A volume dial needs ten clear clicks a turn and must hold its setting. Design the spring for it; 100,000 a year.

The dial's ring turns below a fixed seat, its top face 0.78 mm under the seat. Ten 90° notches, 0.65 deep, are cut across that face from its bore, radius 4.4, to radius 6.9. An 8.6 mm spindle passes through the middle and slides up and down.

The seat is a ledge in a bore 16.7 mm across. It starts 7.7 from the axis; inside that, the room above is open. Two fixed ribs cross the ledge and end 0.38 below it, 174° apart, each 1.27 mm wide at the seat, with inner faces 6.47 from the axis. The spring must not turn, and must stay up by itself while the dial is fitted from below.

Aim for 1 to 2 N in the notches and no more than 4 N on the crests. The load should be even on both sides of the axis, so the dial's ring doesn't tilt.

There is 0.78 mm of height, so the spring has to be flat strip: stainless 301, 0.18 thick. It is a ring, 9.4 mm inside and 13 outside, with two opposite noses pointing down. Ten notches are an even number, so both noses drop in together and the load is balanced.

Two ears, a quarter turn from the noses, bear on the seat. Each is forked, with a slot about 0.07 narrower than the rib. It bites there, which stops the spring from turning and holds it up during assembly. The whole ring flexes between the ears, which is softer than two short tongues would be.

Free, the noses hang 1.45 below the strip's underside. That leaves 0.4 of preload in the notches and 0.85 on the crests; I estimate 1.5 and 3.1 N, to be measured. One straight groove across the strip forms both noses in a single hit, with inner bends of 0.75, four thicknesses. Then the hole is pierced and the rim trimmed.

CAD program (FreeCAD, mm):

```python
"""Click spring, drawn free. z = 0 is the strip's underside, so the seat lies at z = 0.18; the noses point to -z."""

import FreeCAD as App
import Part
from FreeCAD import Vector
from math import cos, hypot, radians, sin, tan

DRAFT = 0.55
SLOPE = tan(radians(DRAFT))
PITCH = 1.25
TURNS = 9
BLOW_OUT = 3
SETTING = TURNS * PITCH
STROKE = SETTING + PITCH
RING_Z = 120
RING_PITCH = 5.7
UNITS_H = 6
UNITS_Z = RING_Z + 2 * RING_PITCH
CLICK_T, CLICK_BEND_R, CLICK_ANGLE = 0.18, 0.75, 50
CLICK_R, CLICK_HOLE_R, EAR_R, EAR_W = 6.5, 4.7, 8.25, 4
CLICK_GAP, CLICK_LIFT, CLICK_PRELOAD = 0.6, 0.45, 0.4
CLICK_Z, NOSE_DROP = UNITS_Z + UNITS_H + CLICK_GAP, CLICK_GAP + CLICK_LIFT + CLICK_PRELOAD
CLICK_LEG = (NOSE_DROP - (2 * CLICK_BEND_R + CLICK_T) * (1 - cos(radians(CLICK_ANGLE)))) / sin(radians(CLICK_ANGLE))
SHOULDER_Z = 195
CUP_FLOOR = 1.2
CUP_Z = SHOULDER_Z - STROKE - CUP_FLOOR
LEDGE_TOP_Z = CUP_Z - BLOW_OUT
LEDGE_Z = LEDGE_TOP_Z - 2
RIB_W = 2
RIB_R = 6.1
RIB_ANGLE = 93  # to either side of +x, so the ribs are 174 degrees apart


def upright_edges(solid):
    """The edges along z, each with its distance from the axis and its y."""
    edges = [e for e in solid.Edges if e.BoundBox.ZLength > 1]
    return [(e, hypot(e.CenterOfMass.x, e.CenterOfMass.y), e.CenterOfMass.y) for e in edges]


def click_plan():
    """Each ear is a fork that bites on a fixed rib, and bears on the seat with both prongs."""
    z, height = -2 * NOSE_DROP, 4 * NOSE_DROP
    base, axis = Vector(0, 0, z), Vector(0, 0, 1)
    ears = Part.makeBox(EAR_W, 2 * EAR_R + 1, height, Vector(-EAR_W / 2, -EAR_R - 0.5, z))
    ears = ears.common(Part.makeCylinder(EAR_R, height, base))
    # the cylinder's seam is turned into an ear
    disc = Part.makeCylinder(CLICK_R, height, base).rotated(Vector(0, 0, 0), axis, 90)
    plan = disc.fuse(ears).removeSplitter()

    slot_w = RIB_W - 2 * (LEDGE_Z - CLICK_Z) * SLOPE - 0.07
    slot = Part.makeBox(4, slot_w, height, Vector(RIB_R + 0.25, -slot_w / 2, z))
    slot = slot.makeFillet(0.2, [e for e, r, y in upright_edges(slot)])
    for angle in (-RIB_ANGLE, RIB_ANGLE):
        plan = plan.cut(slot.rotated(Vector(0, 0, 0), axis, angle))

    plan = plan.makeFillet(0.5, [e for e, r, y in upright_edges(plan) if abs(r - CLICK_R) < 0.01 and abs(y) > 1])
    plan = plan.makeFillet(0.15, [e for e, r, y in upright_edges(plan) if r > EAR_R - 0.1])
    return plan.cut(Part.makeCylinder(CLICK_HOLE_R, height, base))


def click_wave(nose_r, shoulder_r, way, reach=EAR_R):
    """One side of the strip, from past one ear over the nose to past the other, towards +y if way is 1, -y if -1."""
    a = radians(CLICK_ANGLE)
    nose_z = CLICK_BEND_R + CLICK_T - NOSE_DROP
    shoulder_y = (2 * CLICK_BEND_R + CLICK_T) * sin(a) + CLICK_LEG * cos(a)

    def nose(t):
        return Vector(-reach, way * nose_r * sin(t), nose_z - nose_r * cos(t))

    def shoulder(side, t):
        return Vector(-reach, way * side * (shoulder_y - shoulder_r * sin(t)), shoulder_r * cos(t) - CLICK_BEND_R)

    start = shoulder(-1, 0) - Vector(0, way * reach, 0)
    end = shoulder(1, 0) + Vector(0, way * reach, 0)
    edges = [
        Part.LineSegment(start, shoulder(-1, 0)).toShape(),
        Part.Arc(shoulder(-1, 0), shoulder(-1, a / 2), shoulder(-1, a)).toShape(),
        Part.LineSegment(shoulder(-1, a), nose(-a)).toShape(),
        Part.Arc(nose(-a), nose(0), nose(a)).toShape(),
        Part.LineSegment(nose(a), shoulder(1, a)).toShape(),
        Part.Arc(shoulder(1, a), shoulder(1, a / 2), shoulder(1, 0)).toShape(),
        Part.LineSegment(shoulder(1, 0), end).toShape(),
    ]
    return edges, start, end


def click_sheet(reach):
    """Strip with the groove that gives both noses."""
    lower, lower_start, lower_end = click_wave(CLICK_BEND_R + CLICK_T, CLICK_BEND_R, 1, reach)
    upper, upper_start, upper_end = click_wave(CLICK_BEND_R, CLICK_BEND_R + CLICK_T, -1, reach)
    right = Part.LineSegment(lower_end, upper_start).toShape()
    left = Part.LineSegment(upper_end, lower_start).toShape()
    outline = Part.Wire(lower + [right] + upper + [left])
    return Part.Face(outline).extrude(Vector(2 * reach, 0, 0))


spring = click_sheet(EAR_R).common(click_plan())

result = spring
Part.show(result)
```
